The front plate of a guided air cylinder joins one piston rod and two guide rods and carries the user's tool. Origin: back face, on the piston rod's axis.

Rods and bolts:
- guide rods at ±27 mm across, 12 mm thick, each with an 8 mm end 3.2 mm long that sets the plate's place; their pitch can be a few hundredths out;
- M6 bolts into them, heads 11.5 x 4 mm, pulling 5.8 kN each;
- piston rod 10 mm, at the centre, free to find its line before its M5 bolt (head 8.5 x 3.5 mm) is tight.

Tool: M5 screws on 70 x 18 mm and two 3 mm dowels at ±14 mm, on a flat face that no head may pass. Tools are changed often.

Loads: 314 N thrust, 43 N across, 0.9 N m about the axis. Keep within the housing's 83 x 36 mm outline. Yearly need: 20,000.

Bolt pull on narrow rod shoulders, and threads that are used again and again, speak for steel. C45 flat bar is sawn, milled from both faces, ground and nickel plated against rust. At 81 x 30 mm the plate stays within the housing's outline and leaves 3 mm of metal outside the tool threads.

The thickness of 8 mm comes from the bolts. Counterbores 4.2 mm deep sink every head and leave 3.8 mm. The rods' ends are 3.2 mm long, so each bolt clamps the plate and not the rod's end.

One guide rod sits in a round 8 mm hole. The other has a slot 8.3 mm long, which takes up the error in pitch. The centre hole is 5.5 mm, so the piston rod can shift before its bolt is tight. The dowels also get one hole and one slot.

With half the thrust on each row of tool screws, the middle section sees 157 x 35/219 = 25 MPa.

CAD program (build123d, mm):

```python
"""Plate. The back face lies on z = 0; x runs across the rods."""

from build123d import *

GUIDE_PITCH = 54
GUIDES = [(-GUIDE_PITCH / 2, 0), (GUIDE_PITCH / 2, 0)]
EDGE = 0.3  # broken edges and lead-ins
NICKEL_UM = 5
PLATED = 2 * NICKEL_UM / 1000
M5, M6 = dict(d=5, pitch=0.8, core=4.2), dict(d=6, pitch=1, core=5)
DOWEL_D = 3
DOWEL_SLOT_L = 3.5
DOWEL_Y = 14
PLATE_DOWEL_D = DOWEL_D + PLATED
PLATE_W, PLATE_H, PLATE_T, PLATE_CORNER = 81, 30, 8, 0.4
PLATE_PITCH_Y, PLATE_PITCH_Z = 70, 18
PLATE_HOLES = [(i * PLATE_PITCH_Y / 2, j * PLATE_PITCH_Z / 2) for i, j in ((-1, -1), (-1, 1), (1, 1), (1, -1))]
SPIGOT_D = 8
SPIGOT_SLOT_L = 8.3
SPIGOT_SEAT_D = SPIGOT_D + PLATED
GUIDE_BOLT = dict(M6, length=10, head_d=11.5, head_h=4, key=5, socket=2.2, cbore=12.5, sunk=4.2)  # a special with a wide low head; 7 N m
PLATE_BOLT = dict(M5, length=12, head_d=8.5, head_h=3.5, key=3, socket=2.7, clear=5.5, cbore=9.5, sunk=4.2)  # DIN 7984; 4 N m
UP = (Align.CENTER, Align.CENTER, Align.MIN)

tool_face, back = Plane.XY.offset(PLATE_T), Plane((0, 0, 0), (1, 0, 0), (0, 0, -1))
with BuildPart() as plate:
    Box(PLATE_W, PLATE_H, PLATE_T, align=UP)
    chamfer(plate.edges().filter_by(Axis.Z), PLATE_CORNER)
    with Locations(tool_face):
        with Locations(*GUIDES):
            CounterBoreHole(SPIGOT_SEAT_D / 2, GUIDE_BOLT["cbore"] / 2, GUIDE_BOLT["sunk"])
        CounterBoreHole(PLATE_BOLT["clear"] / 2, PLATE_BOLT["cbore"] / 2, PLATE_BOLT["sunk"])
    with BuildSketch():
        with Locations((-DOWEL_Y, 0)):
            SlotOverall(DOWEL_SLOT_L, PLATE_DOWEL_D)
        with Locations(GUIDES[0]):
            SlotOverall(SPIGOT_SLOT_L, SPIGOT_SEAT_D)
    extrude(amount=PLATE_T, mode=Mode.SUBTRACT)
    for face in (tool_face, back):
        with Locations(face):
            with Locations(*PLATE_HOLES):
                CounterSinkHole(M5["d"] / 2, M5["d"] / 2 + EDGE, counter_sink_angle=90)
            with Locations((DOWEL_Y, 0)):
                CounterSinkHole(PLATE_DOWEL_D / 2, DOWEL_D / 2 + EDGE, counter_sink_angle=90)
    # Lead-ins for the guide rods' stepped ends
    with Locations(back):
        with Locations(*GUIDES):
            CounterSinkHole(SPIGOT_SEAT_D / 2, SPIGOT_SLOT_L / 2 + EDGE, counter_sink_angle=90)

result = plate.part
```
